Each half of a rover's steered axle needs a tube from the differential housing out to the steering knuckle. Datum: axle centre, x outboard, z up, mm.

- Housing: face at x 19, bore 49, outside 54; four holes for 2.9 screws on a 57 circle at 45°.
- Differential bearing 10 × 19 × 5 starts at x 17, followed by a 0.3 shim and 0.05 of float.
- Half shaft, 6 diameter, in a 6 × 13 × 5 bearing from x 70 to 75.
- Knuckle: 32 tall, pivots on a vertical line at x 90 on 7.94 bushes reaching z ±21, and swings ±28°.
- Ball joints 12 wide with 3 mm bores, centred at x 40: suspension link at z −27, push rod at z +27.
- A guard bears 10 in front of the axis at x 52, with screws at z ±7.

The worst knock is 93 N upward at x 140. Mud and wet grass. Two left and two right per rover: 20 a year.

This is a flange, two bearing seats, ball-joint lugs and a fork in one body, so I sinter it in PA12. The bearing seats are reamed afterwards, and the kingpin holes in line.

The guard pad is the same front and back. One tube, turned half round, therefore serves both sides.

The knock stresses the tube most where it narrows beside the lugs, at x 36: 93 × 104 = 9700 N mm. With 18 mm outside and a 9 mm bore the section modulus is 537 mm³, giving 18 N/mm².

A 48.8 mm spigot centres the 4 mm flange in the housing. The seats are 0.07 mm under the bearing size, to stay tight in nylon, and undercut so the rings seat fully.

The lower link's ball lies between its lug and a 4.5 mm cheek, so its screw is held on both sides. The fork opens 32.4 mm, leaving 0.2 mm above and below the knuckle, and its 6 mm arms are bored 8 mm for the bushes.

CAD program (CadQuery, mm):

```python
"""Axle tube."""

import math
import cadquery as cq

B686, B6800 = (6, 13, 5, 8.2), (10, 19, 5, 12.9)  # bore, outside, width, inner ring
SEAT_686, SEAT_6800 = (size[1] - 0.07 for size in (B686, B6800))  # in nylon: still tight after 30 K of warming
SEAT_RELIEF = 1.3
CLEAR = 3.4
PILOT = 2.3
BALL_HALF = 6
LUG_X, LUG_Z, CHEEK_T, CHEEK_GAP = 34, 27, 4.5, 0.1  # ball seats on the axle; each link's ball lies between its seat and a cheek
HOUSING_HALF, HOUSING_D, HOUSING_BORE, FLANGE_T, FLANGE_PCD = 19, 54, 49, 4, 57
DIFF_BEARING_X = 17
TUBE_BEARING_X = 70
SHIM_T, DIFF_FLOAT = 0.3, 0.1  # the shims behind the differential's bearings are picked, 0.1 to 0.6, to set the mesh and leave this float
KINGPIN_X = 90
KNUCKLE_HALF = 16
FORK_T = 6
KINGPIN_D = 8
PAD_X, PAD_Y, PAD_Z = 52, 10, 7  # the guard's screws in the tubes
LEAD_IN = 0.4


def bearing_seat(d, mouth, floor):
    """The profile (x, radius) of a reamed seat with a lead-in chamfer at its mouth and an undercut at its floor, so that the ring goes right home."""
    way = math.copysign(1, floor - mouth)
    relief = floor - way * SEAT_RELIEF
    return [(mouth, d / 2 + LEAD_IN), (mouth + way * LEAD_IN, d / 2), (relief, d / 2), (relief, d / 2 + 0.4), (floor, d / 2 + 0.4)]


def belt(plane, x0, r0, x1, r1):
    """The outline of a belt round two circles on the plane's x axis."""
    a = math.acos((r0 - r1) / (x1 - x0))
    c, s = math.cos(a), math.sin(a)
    return (
        cq.Workplane(plane)
        .moveTo(x0 + r0 * c, -r0 * s)
        .lineTo(x1 + r1 * c, -r1 * s)
        .threePointArc((x1 + r1, 0), (x1 + r1 * c, r1 * s))
        .lineTo(x0 + r0 * c, r0 * s)
        .threePointArc((x0 - r0, 0), (x0 + r0 * c, -r0 * s))
        .close()
    )


def polar(r, degrees):
    return r * math.cos(math.radians(degrees)), r * math.sin(math.radians(degrees))


FLANGE_SCREWS = [polar(FLANGE_PCD / 2, 45 + 90 * k) for k in range(4)]
CHEEK_X = LUG_X + 2 * BALL_HALF + CHEEK_GAP
FORK_IN, FORK_BACK = KNUCKLE_HALF + 0.2, TUBE_BEARING_X + 7
DIFF_SEAT_L = B6800[2] + SHIM_T + DIFF_FLOAT / 2


def make_axle_tube():
    """Flange, ball seats, guard pad and kingpin fork; the same on both sides."""
    flange = HOUSING_HALF + FLANGE_T
    tube = (
        cq.Workplane("XY")
        .polyline([(DIFF_BEARING_X, 0), (DIFF_BEARING_X, HOUSING_BORE / 2 - 0.6), (DIFF_BEARING_X + 0.5, HOUSING_BORE / 2 - 0.1),
                   (HOUSING_HALF, HOUSING_BORE / 2 - 0.1), (HOUSING_HALF, HOUSING_D / 2), (flange, HOUSING_D / 2),
                   (flange, 15), (36, 9), (FORK_BACK, 9), (FORK_BACK, 0)])
        .close()
        .revolve(360, (0, 0, 0), (1, 0, 0))
    )
    flange_screws = cq.Workplane("YZ", origin=(HOUSING_HALF, 0, 0)).pushPoints(FLANGE_SCREWS)
    lugs = cq.Workplane("YZ", origin=(flange, 0, 0)).slot2D(2 * LUG_Z + 11, 11, 90).extrude(LUG_X - flange)
    cheek_plane = cq.Plane(origin=(CHEEK_X, 0, 0), xDir=(0, 0, 1), normal=(1, 0, 0))
    cheek = belt(cheek_plane, -LUG_Z, 5.5, -8, 8).extrude(CHEEK_T)
    pad = cq.Workplane("XY").box(10, 2 * PAD_Y, 2 * (PAD_Z + 4)).translate((PAD_X, 0, 0))
    fork_gap = (
        cq.Workplane("XY", origin=(FORK_BACK, 0, 0))
        .box(KINGPIN_X + 9 - FORK_BACK, 20, 2 * FORK_IN, centered=(False, True, True))
    )
    fork = belt(cq.Plane.XY(), FORK_BACK - 4, 9.5, KINGPIN_X, 8).extrude(FORK_IN + FORK_T, both=True).cut(fork_gap)
    tube = (
        tube.union(flange_screws.circle(7.6 / 2).extrude(FLANGE_T))
        .union(lugs)
        .union(cheek)
        .union(pad)
        .union(fork)
    )

    diff_floor = DIFF_BEARING_X + DIFF_SEAT_L
    bore = (
        cq.Workplane("XY")
        .polyline([(DIFF_BEARING_X, 0),
                   *bearing_seat(SEAT_6800, DIFF_BEARING_X, diff_floor),
                   (diff_floor, 8), (flange + 1, 8), (flange + 1, 4.5),
                   (TUBE_BEARING_X - 2, 4.5), (TUBE_BEARING_X - 2, 5.25), (TUBE_BEARING_X, 5.25),
                   *reversed(bearing_seat(SEAT_686, FORK_BACK, TUBE_BEARING_X)),
                   (FORK_BACK, 0)])
        .close()
        .revolve(360, (0, 0, 0), (1, 0, 0))
    )
    kingpin = cq.Workplane("XY").center(KINGPIN_X, 0).circle(KINGPIN_D / 2).extrude(30, both=True)
    cheek_hole = cq.Workplane("YZ", origin=(CHEEK_X, 0, 0)).center(0, -LUG_Z).circle(3.1 / 2).extrude(CHEEK_T)
    lug_pilots = (
        cq.Workplane("YZ", origin=(flange - 1, 0, 0))
        .pushPoints([(0, LUG_Z), (0, -LUG_Z)])
        .circle(PILOT / 2)
        .extrude(LUG_X - flange + 1)
    )
    pad_pilots = (
        cq.Workplane("XZ")
        .pushPoints([(PAD_X, PAD_Z), (PAD_X, -PAD_Z)])
        .circle(PILOT / 2)
        .extrude(PAD_Y, both=True)
    )
    return (
        tube.cut(bore)
        .cut(kingpin)
        .cut(cheek_hole)
        .cut(flange_screws.circle(CLEAR / 2).extrude(FLANGE_T))
        .cut(lug_pilots)
        .cut(pad_pilots)
    )


result = make_axle_tube()
```
